A magnetic position switch rides in a slot along the side of an air cylinder. This is its housing. Lengths run from its tip, heights from its back.

- Slot: 4.5 mm deep, 4.4 mm wide inside and 3.3 mm at the mouth, under lips 0.7 mm thick with 45° shoulders.
- A headless M2 × 4.5 screw clamps the housing at any place along the slot.
- Circuit board: 13.8 × 2.6 × 0.8 mm, starting at 3.3 mm, with parts up to 0.9 mm high on both faces. Its sensor faces the slot's floor. It is soldered after it is in place, then sealed in resin.
- Window: 3.2 × 1.5 mm, with a 4 × 1.9 mm flange inside, centred at 6.5 mm.
- A moulded cable relief comes out at 15.2 mm: 3.2 × 1.6 mm, with a 3.8 × 2 mm foot inside.
- Room: 20 mm long, and 0.5 mm proud of the slot's mouth.
- 20,000 a year.

Soldering and potting both need access, so the back is open. That also lets the pocket form on a plain core with 1° of draft. Glass-filled PBT is stiff enough for thin walls and a tapped thread.

The case is 18 mm long and 4.4 mm high. It is 4.2 mm wide at the back and narrows through 45° shoulders to a 3 mm face. The M2 thread goes right through near the tip. Its screw pushes on the slot's floor, lifts the case 0.3 mm and wedges the shoulders under the lips. The face then stands 0.2 mm proud.

The pocket is 2.8 mm wide up to 2 mm height, then steps in by 0.3 mm a side. The board rests on these ledges, with room for parts above and below. The 1.1 mm roof has two openings with a recess under each, so window and cable relief are held from inside. The window has 0.05 mm all round for adhesive.

The model, in FreeCAD:

```python
"""Switch case. Open at the back for potting."""

from math import radians, tan
import FreeCAD as App
import Part
from FreeCAD import Vector

EDGE = 0.2
DRAFT = 1
SLOT_MOUTH = 3.3
SLOT_DEPTH = 4.5
SLOT_LIP = 0.7
CASE_L, CASE_W, CASE_FACE_W, CASE_H = 18, 4.2, 3, 4.4
CASE_GAP = 0.3  # its screw lifts it this far off the slot's floor, against the lips
CASE_NECK = SLOT_DEPTH - CASE_GAP - SLOT_LIP + (SLOT_MOUTH - CASE_FACE_W) / 2
POCKET_FROM, POCKET_TO, POCKET_W, POCKET_DEPTH, POCKET_R = 3.2, 17.2, 2.8, 3.3, 0.25
LEDGE_Z, LEDGE_W = 2, 0.3  # the pocket narrows by a ledge on each side, on which the board lies
ROOF = CASE_H - POCKET_DEPTH
THROAT = 0.5  # depth of both openings in the roof, above their recesses
CLAMP_X = 1.6
CLAMP_THREAD = 2
WINDOW_X, WINDOW_L, WINDOW_W = 6.5, 3.2, 1.5
FLANGE_L, FLANGE_W = 4, 1.9  # the window's flange under the roof
WINDOW_PLAY = 0.05  # all round, for its adhesive
LEAD_X = 15.2
KEY_L, KEY_W, FOOT_L, FOOT_W = 3.2, 1.6, 3.8, 2  # the strain relief's neck in the roof, and its foot under it


def slope(angle):
    return tan(radians(angle))


def join_arcs(arcs):
    """A closed wire of the arcs, with a straight line from each to the next."""
    edges = []
    for arc, following in zip(arcs, arcs[1:] + arcs[:1]):
        edges += [arc, Part.makeLine(arc.Vertexes[-1].Point, following.Vertexes[0].Point)]
    return Part.Wire(edges)


def rounded_rectangle(x, z, length, width, radius):
    arcs = []
    for i, (sx, sy) in enumerate(((1, 1), (-1, 1), (-1, -1), (1, -1))):
        center = Vector(x + sx * (length / 2 - radius), sy * (width / 2 - radius), z)
        arcs.append(Part.makeCircle(radius, center, Vector(0, 0, 1), 90 * i, 90 * (i + 1)))
    return join_arcs(arcs)


def slot(x, z, length, width):
    reach = (length - width) / 2
    return join_arcs([
        Part.makeCircle(width / 2, Vector(x + reach, 0, z), Vector(0, 0, 1), -90, 90),
        Part.makeCircle(width / 2, Vector(x - reach, 0, z), Vector(0, 0, 1), 90, 270),
    ])


def switch_pocket():
    """The room in the switch case: wide for the board, and narrower above its ledges."""
    x = (POCKET_FROM + POCKET_TO) / 2
    length = POCKET_TO - POCKET_FROM
    steps = []
    for width, depth in ((POCKET_W, LEDGE_Z), (POCKET_W - 2 * LEDGE_W, POCKET_DEPTH)):
        inset = depth * slope(DRAFT)
        bottom = rounded_rectangle(x, 0, length, width, POCKET_R)
        top = rounded_rectangle(x, depth, length - 2 * inset, width - 2 * inset, POCKET_R - inset)
        steps.append(Part.makeLoft([bottom, top], True, True))
    return steps[0].fuse(steps[1]).removeSplitter()


def switch_case_outside():
    """Its shoulders wedge under the lips of the slot."""
    lean = slope(DRAFT)
    waist = CASE_NECK - (CASE_W - CASE_FACE_W) / 2 + CASE_NECK * lean
    half = [(CASE_W / 2, 0), (CASE_FACE_W / 2 + CASE_NECK - waist, waist), (CASE_FACE_W / 2, CASE_NECK), (CASE_FACE_W / 2, CASE_H)]
    points = [Vector(0, y, z) for y, z in half] + [Vector(0, -y, z) for y, z in reversed(half)]
    outside = Part.Face(Part.makePolygon(points + points[:1])).extrude(Vector(CASE_L, 0, 0))

    inset = CASE_H * lean
    side = [(0, 0), (CASE_L, 0), (CASE_L - inset, CASE_H), (inset, CASE_H), (0, 0)]
    trapezoid = Part.Face(Part.makePolygon([Vector(x, -CASE_W, z) for x, z in side]))
    return outside.common(trapezoid.extrude(Vector(0, 2 * CASE_W, 0)))


case = switch_case_outside().cut(switch_pocket())
# Openings for the window and the strain relief, and a recess under each
for depth, pane, key in ((ROOF, (WINDOW_L, WINDOW_W), (KEY_L, KEY_W)), (ROOF - THROAT, (FLANGE_L, FLANGE_W), (FOOT_L, FOOT_W))):
    length, width = (side + 2 * WINDOW_PLAY for side in pane)
    window = rounded_rectangle(WINDOW_X, POCKET_DEPTH, length, width, EDGE + WINDOW_PLAY)
    lead = slot(LEAD_X, POCKET_DEPTH, *key)
    for outline in (window, lead):
        case = case.cut(Part.Face(outline).extrude(Vector(0, 0, depth)))
case = case.cut(Part.makeCylinder(CLAMP_THREAD / 2, CASE_H, Vector(CLAMP_X, 0, 0)))

result = case.removeSplitter()
Part.show(result)
```
